The visible cover of a toy robot's right upper arm also holds one end of the elbow pin. Distances are outboard of the parting plane, and up or down from the shoulder axis.

- The inner half is 38 mm wide at the top and 28 at the elbow, from 14.5 above to 64 below. Its edge has a skirt 0.9 mm thick that reaches 1.2 outboard. It has 2.8 mm screw holes on the centre line, 19 and 32 below, with seats for heads.
- Elbow axis: 50 below. A 3 mm pin ends at 14.3. The forearm's tongue, of radius 11 at the parting plane, narrows outboard with edges that lean by 3°. It has its face at 11 and is pushed outward with 40 N by a rubber friction ring on its inner side. It swings 60° forward from straight.
- A child's pull on the fist puts 190 N across this end of the pin.
- A shoulder cap covers the top. At mid width it leaves 14 mm up to the shoulder axis, narrowing to 8 mm at 14.5 above.
- Indoor use, 100,000 a year.

I mould this half in white ABS with 2 mm walls, as it is mostly a cover with one loaded spot.

That spot is the pin's seat. The hole is 3 mm and blind, so no steel shows, and it runs from 11 to 14.4 mm. Behind its lead-in 2.7 mm bears, so 190 N gives 190 / (3 x 2.7) = 23 MPa, which is fair for a short pull.

Round the hole a pad of 6.4 mm stands at 11 mm and takes the tongue's thrust. The rest of the slot lies 0.3 mm further out, so the tongue rubs only on the pad. The slot's ends stop the forearm at 0° and 60°, and lean by 3° so that the mould's halves can shut there.

Two 5.5 mm bosses take screws from the inner half. The edge is a lip that slips inside the skirt and hides the seam. The top rounds off under the cap, and a low raised arch marks the elbow.

The part in CadQuery (millimetres):

```python
"""Right upper arm outer.

It is drawn as the left one and mirrored at the end. x = 0 is the robot's middle, z = 0 the floor, and the front faces -y.
In the result the parting plane is x = -86, outboard is -x, and the shoulder axis is at z = 262.
w is the distance outboard of the parting plane. The part is drawn in (u, v, w), where u is y and v is z."""

import math
import cadquery as cq

WALL = 2
RIB_DRAFT = 0.6
SKIN_DRAFT = 1.5
SHUT_DRAFT = 3  # of an edge along which the halves of a mould shut on each other
RELIEF = 0.5
LAP, LAP_PLAY = 1.2, 0.1  # the lapped edge between two shells
FAR = 70  # past the outside of any shell
BOSS_D = 5.5
PILOT_D = 2.1
PILOT_DEPTH = 16
PIN_D = 3
ELBOW_Z = 212
ELBOW_BEND = 60
ARM_X = 86
# v, u from and to, height, and n of the section
UPPER_ARM = [(ELBOW_Z - 14, -14, 14, 16.5, 4), (222, -15, 15, 16, 3.6), (229, -16.5, 16.5, 15.5, 3.6), (235, -17.5, 17.5, 15, 3.6),
             (250, -19, 19, 13.3, 3.4), (276.5, -19, 19, 11.8, 3.4)]
ELBOW_END, ARM_TOP = (14, 14, 3), (19, 19, 11.8)
UPPER_ARM_SCREWS = [(0, 243), (0, 230)]
TONGUE, TONGUE_R, ELBOW_PIN, ELBOW_RING = 11, 11, (-11.7, 26), 7
STOP_L = 6.6  # the stop of the straight arm ends bluntly, this far under the elbow
ARM_PLANE = cq.Plane(origin=(ARM_X, 0, 0), xDir=(0, 1, 0), normal=(1, 0, 0))


def slope(degrees):
    return math.tan(math.radians(degrees))


def polar(r, degrees):
    return r * math.cos(math.radians(degrees)), r * math.sin(math.radians(degrees))


def peg(u, v, d, tip, root):
    """A round post, d across at its tip and wider toward its root."""
    length = root - tip
    return cq.Workplane(obj=cq.Solid.makeCone(d / 2, d / 2 + length * slope(RIB_DRAFT), length, cq.Vector(u, v, tip)))


def bore(u, v, d, mouth, end, lead=0.3, land=3.0):
    """A hole with a lead-in at its mouth, d across at its end. The length land adds nothing to its draft."""
    r = d / 2 + (end - mouth - land) * slope(RIB_DRAFT)
    return (
        cq.Workplane("XZ", origin=(u, v, 0))
        .polyline([(0, mouth - 1), (r + lead, mouth - 1), (r + lead, mouth), (r, mouth + lead), (d / 2, end), (0, end)])
        .close()
        .revolve(360, (0, 0, 0), (0, 1, 0))
    )


def pilot(u, v, mouth, end, d=PILOT_D):
    """The hole for a thread-forming screw, d across at its mouth."""
    return bore(u, v, d - 2 * (end - mouth) * slope(RIB_DRAFT), mouth, end, d / 10, 0)


def section(v, u0, u1, high, n, tilt, lean, base):
    """Half an outline across v, from w = base up to high. n: 2 an ellipse, 4 nearly square. Its sides lean in by lean, for draft."""
    u, half, rise = (u0 + u1) / 2, (u1 - u0) / 2, high - base
    lean = min(lean * rise, 0.5 * half)
    fine = []
    for k in range(401):
        t = k * math.pi / 400
        up = math.sin(t) ** (2 / n) if 0 < k < 400 else 0
        across = (half - lean * up) * math.copysign(abs(math.cos(t)) ** (2 / n), math.cos(t))
        fine.append(cq.Vector(u + across, v - tilt * rise * up, base + rise * up))
    run = [0]
    for a, b in zip(fine, fine[1:]):
        run.append(run[-1] + (b - a).Length)
    points = [fine[0]]
    for k in range(1, 12):
        s = run[-1] * k / 12
        i = sum(length <= s for length in run) - 1
        points.append(fine[i] + (fine[i + 1] - fine[i]) * ((s - run[i]) / (run[i + 1] - run[i])))
    points.append(fine[-1])
    ways = [cq.Vector(-lean, -way * tilt * rise, way * rise).normalized() * (run[-1] / 12) for way in (1, -1)]
    return cq.Wire.assembleEdges([
        cq.Edge.makeSpline(points, tangents=ways, parameters=list(range(13)), scale=False),
        cq.Edge.makeLine(fine[-1], fine[0]),
    ])


def rounded(row, way, end, inset):
    """Rows that close an end. end: its depth, and what it takes from half the width and from the height."""
    v, u0, u1, high, n, _ = row
    depth, narrow, lower = (max(size - inset, 0.5) for size in end)
    rows = []
    for f in (0.07, 0.15, 0.25, 0.37, 0.5, 0.62, 0.73, 0.82, 0.89, 0.94, 0.975, 0.993, 1):
        du, dw = min(narrow, (u1 - u0) / 2) * (1 - f), min(lower, high) * (1 - f)
        rows.append((v + way * depth * (1 - math.sqrt(1 - f * f)), u0 + du, u1 - du, high - dw, n, -way * slope(SKIN_DRAFT) * (1 - f)))
    return rows


def even(rows, count):
    """Rows at even steps, on curves that pass through the given ones and never overshoot them."""
    steps = [math.hypot(b[0] - a[0], max(abs(q - p) for p, q in zip(a[1:4], b[1:4]))) for a, b in zip(rows, rows[1:])]
    rates = [[(q - p) / h for p, q in zip(a, b)] for a, b, h in zip(rows, rows[1:], steps)]
    slopes = [rates[0], *([2 * p * q / (p + q) if p * q > 0 else 0 for p, q in zip(a, b)] for a, b in zip(rates, rates[1:])), rates[-1]]
    out = []
    for i in range(count):
        s, k = i * sum(steps) / (count - 1), 0
        while k < len(steps) - 1 and s > steps[k]:
            s, k = s - steps[k], k + 1
        t, h = s / steps[k], steps[k]
        out.append([(1 + 2 * t) * (1 - t) ** 2 * a + t * (1 - t) ** 2 * h * p + t * t * (3 - 2 * t) * b + t * t * (t - 1) * h * q
                    for a, b, p, q in zip(rows[k], rows[k + 1], slopes[k], slopes[k + 1])])
    return out


def pairs(rows):
    """The neighbours of each row."""
    return [(rows[max(k - 1, 0)], rows[min(k + 1, len(rows) - 1)]) for k in range(len(rows))]


def upper_arm_skin(inset):
    """The outer half of the smooth body, inset from its skin. The rooms inside begin 1 lower, so that they open it."""
    base = -1 if inset > 0.5 else 0
    rows = [(r[0], *(r[i] + way * inset * math.hypot(1, (b[i] - a[i]) / (b[0] - a[0])) for i, way in ((1, 1), (2, -1), (3, -1))), r[4], 0)
            for r, (a, b) in zip(UPPER_ARM, pairs(UPPER_ARM))]
    for way, closure in ((1, ELBOW_END), (-1, ARM_TOP)):
        first, *rest = rows[::way]
        first = (first[0] + way * inset, *first[1:])
        rows = (rounded(first, way, closure, inset) + rest)[::way]
    rows = even(rows, 40)
    steep = [min(math.hypot(1, max(abs(b[1] - a[1]), abs(b[2] - a[2])) / (b[0] - a[0])), 4) for a, b in pairs(rows)]
    wires = [section(*r, slope(SKIN_DRAFT) * s, base) for r, s in zip(rows, steep)]
    return cq.Workplane(obj=cq.Solid.makeLoft(wires))


def lap():
    """What is taken from the rim to leave its lip."""
    footprint = upper_arm_skin(WALL / 2 + LAP_PLAY).faces("<Z").val().outerWire()
    inside = cq.Solid.extrudeLinear(cq.Face.makeFromWires(footprint), cq.Vector(0, 0, 4))
    return cq.Workplane(origin=(0, 240, LAP)).rect(200, 200).extrude(-3).cut(cq.Workplane(obj=inside))


def hollow():
    """The room inside, less the screw bosses and the pin's seat that stand in it."""
    room = upper_arm_skin(WALL)
    for u, v in UPPER_ARM_SCREWS:
        room = room.cut(peg(u, v, BOSS_D, 0, FAR).cut(pilot(u, v, 0, PILOT_DEPTH)))
    return room.cut(peg(0, ELBOW_Z, ELBOW_RING - 0.2, TONGUE + 0.4, 30))


def elbow_slot():
    """The slot for the forearm's tongue. Its rear end stops the straight arm, its front end the bent one."""
    r = TONGUE_R + 0.03
    along = polar(1, -90 - ELBOW_BEND)
    root = polar(r, 180 - ELBOW_BEND)
    land = (root[0] + along[0] * 8.6, root[1] + along[1] * 8.6)
    corners = [(r + 5, -25), (r + 5, -STOP_L), (r, -STOP_L), (r, 2), root, land, (land[0] - 8, 13), (-30, 13), (-30, -25)]
    return (
        cq.Workplane(origin=(0, ELBOW_Z, -2))
        .polyline(corners)
        .close()
        .offset2D(2 * slope(SHUT_DRAFT), "intersection")
        .extrude(TONGUE + 0.3 + 2, taper=SHUT_DRAFT)
    )


def elbow_hood():
    """The raised arch over the front of the elbow."""
    arch = (
        cq.Workplane(origin=(-30, 216, 76.5 - ARM_X))
        .box(22, 8, 21.5, centered=False)
        .edges("|X and >Y")
        .fillet(7)
    )
    return upper_arm_skin(-RELIEF).intersect(arch)


def make_left_upper_arm_outer():
    arm = upper_arm_skin(0).union(elbow_hood())
    arm = arm.cut(lap()).cut(hollow()).cut(elbow_slot())
    arm = arm.union(peg(0, ELBOW_Z, ELBOW_RING - 0.6, TONGUE, TONGUE + 1))  # the ring presses the tongue against this pad
    arm = arm.cut(bore(0, ELBOW_Z, PIN_D, TONGUE, ELBOW_PIN[0] + ELBOW_PIN[1] + 0.1))
    return arm.val().moved(cq.Location(ARM_PLANE))


piece = make_left_upper_arm_outer()

result = cq.Workplane(obj=piece).mirror("YZ")
```
